On the side of a robot's forearm a levelling linkage swings about the elbow's axis, and this part is its journal. Distances are from its mounting face, a flat land of 208 mm diameter round a 160 mm bore, with eight M10 threads on a 182 mm circle from 22.5°. The linkage's hub begins at 26 mm. Its seal runs on a 60 mm diameter from 26 to 34 mm. Two tapered roller bearings of 50 mm bore, with a spacer between them, fill 35 to 85.5 mm and are clamped from the outer end by a washer and an M12 screw. The rods pull with up to 6 kN at rest, square to the axis, 125 mm from the mounting face. The hub rocks to and fro all day in dust. 120 a year.

The rods pull outboard of both bearings, so the shaft bends most where it steps down to 50 mm, 35 mm from the face. There 6,000 N × 90 mm on a section modulus of 12,270 mm³ gives 44 MPa. Quenched and tempered 42CrMo4 carries that with ample reserve and takes a ground finish for the bearings and the seal.

The inner corner of that step has a radius of 0.8 mm, which the grinding wheel can leave and which clears the bearing's corner of 1 mm. The notch raises the stress about 2.4 times, to 106 MPa, against a fatigue limit of over 250; a square corner would raise it further, and by an amount that no drawing sets. At the shaft's foot, 23 mm from the face, there is room for a radius of 2 mm, which ends 1 mm short of the seal. There 6,000 N × 102 mm on 21,210 mm³ gives 29 MPa, and the notch makes at most three times as much of it, 87 MPa.

The tempered steel has less than 35 HRC, so in dust the seal's lip would wear a groove in it: the 60 mm track is therefore induction hardened to 55 HRC before it is ground.

It is turned in one piece with its flange, 204 mm across and 15 mm thick, drilled 11 mm for the eight screws. A pilot 4 mm high centres it in the 160 mm bore with 0.15 mm of play. A step of 116 mm diameter ends at 23 mm, which leaves 3 mm to the turning hub.

The bearing seat ends at 85.2 mm, 0.3 mm short of the stack, so the washer presses on the bearing and not on the shaft.

The part in OpenSCAD (millimetres):

```openscad
// Stub shaft.

$fn = 180;
eps = 0.01;

lead = 1;                     // lead-in chamfer
clamp_gap = 0.3;              // a shaft ends short of the stack that it clamps
run_out = 3;                  // pitches that a blind hole is drilled past its thread

// tapered roller bearing 32010 50x80x20
bearing_bore = 50;
bearing_width = 20;
cup_ring_t = 4;               // backs a cup, and keeps the circlip clear of the cage
circlip_t = 2.5;              // DIN 472
seal_d = 60;                  // its track on the shaft is induction hardened to 55 HRC, then ground
seal_width = 8;

stub_ring_bore = 160;
stub_ring_y = -12;

flange = 204;
flange_t = 15;
step_d = 116;
step_t = 8;
pilot_h = 4;
play = 0.15;
bolt_count = 8;
bolt_circle = 182;
bolt_start = 22.5;
bolt_clear = 11;              // M10

hub_y = -38;
screw = 12;                   // M12, holds the hub washer
screw_pitch = 1.75;
screw_tap_drill = 10.2;
seal_room = 1;                // beside a lip seal

// Heights in the hub: the first bearing and the end of the second
hub_first = seal_width + seal_room;
hub_end = hub_first + 2 * bearing_width + 2 * cup_ring_t + circlip_t;

stub_hub = stub_ring_y - hub_y;   // from the stub's seat to the hub
stub_end = stub_hub + hub_end - clamp_gap;
stub_thread = 26;

// in the shaft's inner corners; the first clears the bearing's corner of 1
seat_radius = 0.8;
foot_radius = 2;

step = flange_t + step_t;
shoulder = stub_hub + hub_first;
pilot_d = stub_ring_bore - play;

// Two corners of a half section: the chamfered upper end of a diameter
function tip(d, z) = [[d / 2, z - lead], [d / 2 - lead, z]];

// Fillet in the inner corner between a face at height z and the diameter above it
function inner_fillet(d, z, r, steps = 16) = [
    for (i = [0 : steps])
        let (a = 270 - 90 * i / steps)
            [d / 2 + r + r * cos(a), z + r + r * sin(a)]
];

module shaft() {
    rotate_extrude()
        polygon(concat(
            [[0, -pilot_h],
             [pilot_d / 2 - lead, -pilot_h],
             [pilot_d / 2, -pilot_h + lead],
             [pilot_d / 2, 0],
             [flange / 2, 0]],
            tip(flange, flange_t),
            [[step_d / 2, flange_t]],
            tip(step_d, step),
            inner_fillet(seal_d, step, foot_radius),
            tip(seal_d, shoulder),
            inner_fillet(bearing_bore, shoulder, seat_radius),
            tip(bearing_bore, stub_end),
            [[0, stub_end]]
        ));
}

// Blind tapped hole that enters downward at height z
module tap(size, tap_drill, pitch, z, depth) {
    drilled = depth + run_out * pitch;
    translate([0, 0, z - depth])
        cylinder(d = size, h = depth + eps);
    translate([0, 0, z - drilled])
        cylinder(d = tap_drill, h = drilled + eps);
}

// Evenly spaced holes on the bolt circle
module bolt_holes() {
    for (k = [0 : bolt_count - 1])
        rotate([0, 0, bolt_start + 360 * k / bolt_count])
            translate([bolt_circle / 2, 0, -eps])
                cylinder(d = bolt_clear, h = flange_t + 2 * eps);
}

difference() {
    shaft();
    tap(screw, screw_tap_drill, screw_pitch, stub_end, stub_thread);
    bolt_holes();
}
```
